Loose needles, 0.3 x 24.4 mm, must lie parallel and run down to a 100 mm drum that picks them up one at a time. This part holds them. Places are given as distance out from the drum's axis / height above it, depths from the steel plate behind.

Needles lie at depths from 9.4 to 33.8 mm. The plate has M5 threads at 128/-25, 128/102, 68/-25 and 45/102, and 6 mm dowel holes at 100/-22 and 100/102. A stripper block fills 28 to 47 mm out, up to height 92, on M4 screws at 37.5/56 and 37.5/80. A magazine feeds in 138 mm out, above height 34, on M5 screws at depth 10, heights -6 and 18. A removable cover closes the side away from the plate, on M4 screws at 78/-6 and 78/102; the drum ends at depth 26.5, and a cheek on the cover fills the room beside it. Keep between heights -35 and 118. The store weighs up to 3 kg and must stay clean. Output: 20 a year.

One block with a pocket gives smooth walls without joints in which a 0.3 mm needle could catch. I mill it from 303 stainless, 34 mm thick, open on the cover's side so the cutter reaches the whole pocket.

The pocket is 24.8 mm deep, 0.4 mm more than a needle, so the needles stay parallel. Its floor falls from 34 mm above the axis to 5.8 mm below it over 88 mm, about 24 degrees, and leads them to the drum. There the block is bored to 100.3 mm: the 0.15 mm gap to the drum is half a needle's thickness, so none slips through.

The right side stays open for drum and stripper, whose M4 threads are in the 9.2 mm back wall. Dowels set the block on the plate, because that gap depends on its position. The same dowel positions on the open face locate the cover, which has two M4 threads. Two M5 threads in the end take the magazine.

The model, in CadQuery:

```python
"""Rear hopper. Origin on the drum's axis, in the plate's far face, 12 mm behind the block; -x points out and z up.
The block's depth runs toward -y."""

import math
import cadquery as cq

PITCH = {3: 0.5, 4: 0.7, 5: 0.8, 6: 1, 8: 1.25, 10: 1.5, 12: 1.75, 16: 2, 24: 3}
TAP_DRILL = {3: 2.5, 4: 3.3, 5: 4.2, 6: 5, 8: 6.8, 10: 8.5, 12: 10.2, 16: 14, 24: 21}
CLEAR = {3: 3.4, 4: 4.5, 5: 5.5, 6: 6.6, 8: 9, 10: 11, 16: 17.5}
SINK_D = {3: 6.5, 4: 8, 5: 10, 6: 11, 8: 15, 10: 18, 16: 26}
SINK = {3: 3.5, 4: 4.5, 5: 5.5, 6: 6.5, 8: 9, 10: 11, 16: 17}
DRILL_POINT = 140
LEAD_IN = 0.5
HEAD_X = (-138, 47)
HEAD_Z = (-35, 137)
PLATE_T = 12
DRUM_D = 100
NEEDLE_ROOM = (21.2, 46)
DRUM_GAP = 0.15
HOPPER_X, HOPPER_TOP, HOPPER_ROOF, HOPPER_MOUTH, HOPPER_FLOOR, HOPPER_WALL = -28, 112, 92, 34, -8, -47
# Hole patterns as (x, z), the magazine's as (depth, z)
HOPPER_SCREWS = [(-128, -25), (-128, 102), (-68, -25), (-45, 102)]
HOPPER_DOWELS = [(-100, -22), (-100, 102)]
COVER_SCREWS = [(-78, -6), (-78, 102)]
STRIPPER_HOLES = [(-37.5, 56), (-37.5, 80)]
MAGAZINE_SCREWS = [(22, -6), (22, 18)]


def front(depth):
    """The plane at that depth, with x to the right and z up."""
    return cq.Workplane("XZ", origin=(0, -depth, 0))


def tapped(places, m, depth):
    """Blind threads, drilled two pitches deeper."""
    r = TAP_DRILL[m] / 2
    drill = depth + 2 * PITCH[m]
    point = r / math.tan(math.radians(DRILL_POINT / 2))
    profile = [(0, 0), (m / 2, 0), (m / 2, -depth), (r, -depth), (r, -drill), (0, -drill - point)]
    tool = cq.Workplane("XZ").polyline(profile).close().revolve(360, (0, 0, 0), (0, 1, 0)).val()
    return places.cutEach(lambda loc: tool.moved(loc), True)


def make_hopper():
    """The needles lie along y and run down its floor to the drum. Drum, stripper and the cover's cheek close its right side."""
    left, lip = HEAD_X[0] - 10, -DRUM_D / 2 + 5
    slope = (HOPPER_MOUTH - HOPPER_FLOOR) / (HEAD_X[0] - lip)
    shape = [(HEAD_X[0], HEAD_Z[0]), (HOPPER_WALL, HEAD_Z[0]), (HOPPER_WALL, 0), (HOPPER_X, 0), (HOPPER_X, HOPPER_TOP), (HEAD_X[0], HOPPER_TOP)]
    room = [(left, HOPPER_MOUTH - 10 * slope), (lip, HOPPER_FLOOR), (0, HOPPER_FLOOR), (0, HOPPER_ROOF), (left, HOPPER_ROOF)]
    thick = NEEDLE_ROOM[1] - PLATE_T

    part = (
        front(PLATE_T).polyline(shape).close().extrude(thick)
        .cut(front(PLATE_T).circle(DRUM_D / 2 + DRUM_GAP).extrude(thick))
        .cut(front(NEEDLE_ROOM[0]).polyline(room).close().extrude(thick))
    )
    part = (
        part.faces("<Y").workplane(origin=(0, 0, 0))
        .pushPoints(HOPPER_SCREWS).cboreHole(CLEAR[5], SINK_D[5], SINK[5])
        .faces("<Y").workplane(origin=(0, 0, 0))
        .pushPoints(HOPPER_DOWELS).cskHole(6, 6 + 2 * LEAD_IN, 90)
        .faces("<Y").workplane(origin=(0, 0, 0))
        .pushPoints(STRIPPER_HOLES).hole(4)
    )
    part = tapped(part.faces("<Y").workplane(origin=(0, 0, 0)).pushPoints(COVER_SCREWS), 4, 8)
    part = tapped(part.faces("<X").workplane(origin=(0, 0, 0)).pushPoints(MAGAZINE_SCREWS), 5, 13)
    return part


result = make_hopper()
```
